This piece closes a robotic mower's body over battery and boards, against sun and hose jets. Origin on the ground under the rear axle, x rearward, z up, mm.
- Tub rim at z 158, half outline (−249, 48), (−245, 101), (−205, 105), (−199, 68), (−113, 73), (−76, 121), (60, 118), (63.5, 45), these corners rounded by 60, 12, 10, 10, 12, 14, 16, 300. Its groove, 2.9 to 6.5 inside that, holds a 3 mm sponge cord on a floor at z 147; squeeze it to 2.1.
- Tub pillars with holes for 3.5 screws end at (−225, ±80, 164), (−186, ±50, 169), (−60, ±98, 183), (42, ±99, 166).
- A pull-off cover lies above, its underside through (x, z) −224/182.8, −80/200.9, −8/202.2, 49/182.7. Its posts end at (−226, ±52, 173), (−45, ±74, 194), (22, ±62, 184), in rubber sleeves 9 × 6 held here.
- A keypad pod, with a gasket round its edge, is screwed on from below at (−191, ±30), (−103, ±30); its ribbon passes near (−140, 0). Its emergency stop button, pressed, brings a 9 mm washer down to z 189.7 and the screw under it to z 187.3 at (−161, 0); nothing may block them.
- Leads reach z 193 at x −81.
- 4,000 a year.

The lid needs a seal line, screw seats and post sockets in one sun-proof piece, so I mould it in ASA. A tongue about 2 mm thick runs all round and reaches down to z 149.1, which leaves the cord exactly 2.1 mm.

The top follows the cover's underside 0.3 mm below it and is 3 mm thick, so it stays about 4 mm above the leads. Two shallow ribs stiffen it behind the pod.

The pillars end well below the top. Wells of 12 mm outside therefore sink to them, each with a 3 mm floor, and the screw heads with their seals disappear under the cover. The post sockets are blind, so they need no seal: 8.4 mm wide to grip the 9 mm sleeves, with a narrower end below that leaves room for the tip of the post. The pod's four screw holes and a 57 by 44 window for the ribbon and the stop button's stem open only inside the pod's own gasket. The window starts at x −168, 2.5 mm ahead of the stem's washer, so the stop button can go all the way down through the lid.

CAD program (build123d, mm):

```python
"""Lid."""

import functools
import math
from build123d import *

WALL = 3  # of the large mouldings
BODY_HALF = [(-249, 48, 60), (-245, 101, 12), (-205, 105, 10), (-199, 68, 10), (-113, 73, 12), (-76, 121, 14), (60, 118, 16), (63.5, 45, 300)]
BAND_TOP = 158
LID_STEP = 174
CORD_FITTED = 2.1
GROOVE = 147
ROOF = [(-340, 162.5, 0), (-224, 186, 300), (-80, 204, 200), (-8, 207.5, 100), (49, 185, 20), (103, 192, 0)]
LID_DROP = WALL + 0.3  # the lid's top lies this far under the cover's
LID_SCREWS = [(x, s * y) for x, y in ((-225, 80), (-186, 50), (-60, 98), (42, 99)) for s in (-1, 1)]
COVER_POSTS = [(x, s * y) for x, y in ((-226, 52), (-45, 74), (22, 62)) for s in (-1, 1)]  # the cover pulls off by hand and bares the lid's screws
POST_BEAD = 5.3
POST_SLEEVE = (4.5, 9, 6)
CLEAR_D = 3.9
SMALL_BOSS = 6.2
SMALL_CLEAR = 3.3
TOWER_D = 12
TOWER_BORE = 7.6
POD_SCREWS = [(x, y) for x in (-191, -103) for y in (-30, 30)]


def tan(degrees):
    return math.tan(math.radians(degrees))


def both(half):
    return [(x, -y, r) for x, y, r in half] + [corner for corner in reversed(half) if corner[1]]


def box_plan(x0, x1, y0, y1, r=0):
    return [(x0, y0, r), (x1, y0, r), (x1, y1, r), (x0, y1, r)]


def strip(a, b, width, r=0):
    """The plan of a rib or slot from a to b."""
    u = (Vector(b) - Vector(a)).normalized() * (width / 2)
    return [(x + i * u.X - j * u.Y, y + i * u.Y + j * u.X, r) for (x, y), i, j in ((a, -1, -1), (b, 1, -1), (b, 1, 1), (a, -1, 1))]


def grown(plan, grow=0):
    """The plan, anticlockwise, grown all round."""
    if sum(a[0] * b[1] - a[1] * b[0] for a, b in zip(plan, plan[1:] + plan[:1])) < 0:
        plan = plan[::-1]
    points, corners = [Vector(p[:2]) for p in plan], []
    for k, point in enumerate(points):
        u, v = (point - points[k - 1]).normalized(), (points[(k + 1) % len(plan)] - point).normalized()
        tip = point + Vector(u.Y + v.Y, -u.X - v.X) * (grow / (1 + u.dot(v)))
        corners.append((tip.X, tip.Y, max(plan[k][2] + math.copysign(1, u.cross(v).Z) * grow, 0.4) if plan[k][2:] and plan[k][2] else 0))
    return corners


def outline(plan, grow=0, z=0):
    """The plan at height z with its corners rounded."""
    plan = grown(plan, grow)
    points, corners, edges = [Vector(x, y, z) for x, y, _ in plan], [], []
    for k, tip in enumerate(points):
        u, v, r = (tip - points[k - 1]).normalized(), (points[(k + 1) % len(plan)] - tip).normalized(), plan[k][2]
        half = math.acos(min(u.dot(v), 1)) / 2
        corners.append((tip - u * r * math.tan(half), tip + (v - u).normalized() * r * (1 / math.cos(half) - 1), tip + v * r * math.tan(half)) if r else (tip,))
    for corner, after in zip(corners, corners[1:] + corners[:1]):
        if len(corner) == 3:
            edges.append(Edge.make_three_point_arc(*corner))
        edges.append(Edge.make_line(corner[-1], after[0]))
    return Wire(edges)


def ruled(*wires):
    """A straight loft through outlines, with true planes where its sides are flat."""
    solid = Solid.make_loft(wires, ruled=True)
    faces = []
    for face in solid.faces():
        corners = [edge @ 0 for edge in face.outer_wire().order_edges()] if face.geom_type == GeomType.BSPLINE else []
        flat = len(corners) == 4 and all(abs(e.length - (e @ 1 - e @ 0).length) < 1e-7 for e in face.edges())
        flat = flat and abs((corners[1] - corners[0]).cross(corners[2] - corners[0]).normalized().dot(corners[3] - corners[0])) < 1e-7
        faces.append(Face(Wire.make_polygon(corners)) if flat else face)
    return Solid(Shell(faces)) if any(f.geom_type == GeomType.BSPLINE for f in solid.faces()) else solid


def drafted(plan, root, tip, grow=0, draft=1):
    """A solid that narrows by the draft from the height root to the height tip."""
    if not draft:
        return Solid.extrude(Face(outline(plan, grow, root)), (0, 0, tip - root))
    return ruled(outline(plan, grow, root), outline(plan, grow - abs(tip - root) * tan(draft), tip))


def peg(at, root, tip, d, draft=0.5):
    """A boss or cored hole that has the diameter d at its tip."""
    base, high = Plane((*at, root), z_dir=(0, 0, tip - root)), abs(tip - root)
    return Solid.make_cone(d / 2 + high * tan(draft), d / 2, high, base) if draft else Solid.make_cylinder(d / 2, high, base)


def rib(a, b, root, tip, thick=1.6):
    return drafted(strip(a, b, thick), root, tip, abs(tip - root) * tan(0.5), 0.5)


def across(profile, reach=200):
    """A side view (x, z, radius), drawn out to both sides."""
    return Solid.extrude(Plane.XZ.offset(reach) * Face(outline(profile)), (0, 2 * reach, 0))


def under(line, drop=0):
    """All that lies under a line of the side view, lowered by drop."""
    return across([(x, z - drop, *r) for x, z, *r in line] + [(line[-1][0], 0), (line[0][0], 0)])


@functools.cache
def roof_at(x):
    return Face(outline([*ROOF, (ROOF[-1][0], 0), (ROOF[0][0], 0)])).intersect(Edge.make_line((x, 100), (x, 300))).edges()[0].bounding_box().max.Y


BODY = both(BODY_HALF)


def lid_seat(x):
    """Where a boss of the tub meets its well in the lid."""
    return round(roof_at(x)) - 22


def cover_seat(x):
    return round(roof_at(x)) - 12


def pod_seat(x):
    return round(roof_at(x)) - 9


tongue = GROOVE + CORD_FITTED
with BuildPart() as room:
    add(drafted(BODY, tongue - 1, 215, -5.6))
    add(under(ROOF, LID_DROP + WALL), mode=Mode.INTERSECT)
    # wells for its own screws, blind sockets for the cover's posts, pads for the pod's screws
    add([peg(at, 215, lid_seat(at[0]), TOWER_D) for at in LID_SCREWS], mode=Mode.SUBTRACT)
    add([peg(at, 215, cover_seat(at[0]) - 2.2, POST_SLEEVE[1] + 4) for at in COVER_POSTS], mode=Mode.SUBTRACT)
    add([peg(at, 215, pod_seat(at[0]) + 1.5, SMALL_BOSS + 1, 2) for at in POD_SCREWS], mode=Mode.SUBTRACT)
    add([rib((x, -125), (x, 125), 215, round(roof_at(x)) - 10) for x in (-26, 6)], mode=Mode.SUBTRACT)
with BuildPart() as lid:
    add(drafted(BODY, LID_STEP, 215, -3.2))
    add(under(ROOF, LID_DROP), mode=Mode.INTERSECT)
    add(drafted(BODY, BAND_TOP, LID_STEP, -1.3))
    add(drafted(BODY, BAND_TOP, tongue, -3.4))
    add(room.part, mode=Mode.SUBTRACT)
    add([peg(at, 215, lid_seat(at[0]) + WALL, TOWER_BORE) for at in LID_SCREWS], mode=Mode.SUBTRACT)
    add([peg(at, 215, cover_seat(at[0]) + rise, d) for at in COVER_POSTS for rise, d in ((0, POST_BEAD + 0.7), (1, POST_SLEEVE[1] - 0.6))], mode=Mode.SUBTRACT)
    add([peg(at, 160, 215, d, 0) for places, d in ((LID_SCREWS, CLEAR_D), (POD_SCREWS, SMALL_CLEAR)) for at in places], mode=Mode.SUBTRACT)
    add(drafted(box_plan(-168, -111, -22, 22, 6), 170, 215, draft=0), mode=Mode.SUBTRACT)  # window for the keypad's ribbon and the stop button's stem

result = lid.part
```
